Threaded connection for propane at 37 mbar, to be used in two places on a cooker; 160 a year in all.

1. On the flat face of a square burner rail, 25 wide with corners of radius 5, over a gas hole of Ø11. The elbow that screws in must seat 27.5 from that face.
2. On the side of a round pipe, 33.7 outside with a 3.2 wall. Here the elbow's seat is 40 from the pipe's axis, and the pipe may be drilled to suit.

Both elbows have a male G1/4 thread, 10 long, a bore of 8, and seal on the end face. The joint must stay tight when fitters pull on it with a spanner, and it gets hot at the rail.

Both places can share one piece if its length suits both. At the rail it is 27.5, from face to seat. On the pipe the same length ends 12.5 from the axis. In a hole of 18 it then dips 4.3 mm into the pipe at the crown and 1.8 at the flanks, which locates it for the weld without blocking the bore.

I turn it from 304 bar, which welds to stainless rail and pipe. The outside is 17.8, so it drops into the pipe's hole and still sits within the rail's 25. Round the G1/4 thread that leaves a wall of 2.3 mm. The flat between the rail's rounded corners is only 15, so the socket overhangs it by 1.4 a side. The corners have fallen away by just 0.2 there, which the weld fills.

The thread is 12 deep for a male end of 10, so the elbow seats on the face before it runs out of thread. The bore goes right through at the tapping size, 11.8. That is wider than the rail's hole and the elbow's bore, so it never throttles the gas.

The part in CadQuery (millimetres):

```python
"""Gas socket. The elbow's seat is z = 0; the end that is welded to rail or pipe is z = -27.5."""

import cadquery as cq

G14 = 13.157
G14_CORE = 11.8
SOCKET_D = 18
SOCKET_L = 27.5
G14_DEEP = 12


socket = (
    cq.Workplane("XY")
    .circle((SOCKET_D - 0.2) / 2)
    .extrude(-SOCKET_L)
    .edges("%CIRCLE")
    .chamfer(0.5)
    .faces(">Z")
    .workplane(origin=(0, 0, 0))
    .cboreHole(G14_CORE, G14, G14_DEEP)  # G1/4
)

result = socket
```
